A small rocker that clamps the work swings on this pin, inside a hardened steel fork. Measured from the middle of the pin, the rocker fills 2.4 mm each way, the fork's cheeks run from 2.5 to 5.5 mm, and all holes are 4.1 mm. A DIN 6799 size 3.2 clip, 0.6 mm thick, goes outside each cheek, and the whole must pass an 18 mm wide slot in the work. The rocker loads the pin with 1,056 N at full pressure, or 3.7 kN in the rare case that only one of its tips finds the work. Surroundings are dry and dusty; quantity, 4,000 a year.

Bending decides the material. With the load spread over rocker and cheeks, the moment is 1.4 mm times the load, so a 4 mm pin sees 1,056 × 1.4 / 6.28 = 235 MPa in normal use and about 820 MPa with one tip loaded. Soft steel would bend in the second case; 420 stainless, hardened to 48 HRC, is chosen to survive it and resists rust.

The pin is turned and parted from bar, hardened and ground centreless. It stays plain between the clips, so it can turn in both fork and rocker and spread its wear.

The clip grooves are 3.2 mm across and 0.65 mm wide. They start 5.55 mm from the middle, which leaves 0.05 mm to each cheek. Beyond each groove 1.0 mm of pin, end chamfer included, holds the clip. The length comes to 14.4 mm, with chamfered ends for threading through the holes, well inside the 18 mm slot.

The model, in CadQuery:

```python
"""Rocker pin."""

import cadquery as cq

EDGE = 0.3
HEAD_FLATS = 11
PIVOT_D = 4
PIVOT_L = 14.4
CLIP_GROOVE = 3.2
CLIP_T = 0.6
CLIP_PLAY = 0.05
CLIP_Y = HEAD_FLATS / 2 + CLIP_PLAY


def half_section(points):
    """Half of a round piece's section, from (radius, height) corners."""
    return cq.Workplane("XZ").polyline(points).close()


def gland(r, start, width, floor_d):
    """Corners of a groove in a round face of radius r, going up."""
    return [(r, start), (floor_d / 2, start), (floor_d / 2, start + width), (r, start + width)]


r = PIVOT_D / 2
upper = [*gland(r, CLIP_Y, CLIP_T + CLIP_PLAY, CLIP_GROOVE), (r, PIVOT_L / 2 - EDGE), (r - EDGE, PIVOT_L / 2), (0, PIVOT_L / 2)]
pin = half_section([*((x, -z) for x, z in reversed(upper)), *upper]).revolve(360, (0, 0, 0), (0, 1, 0))

result = pin
```
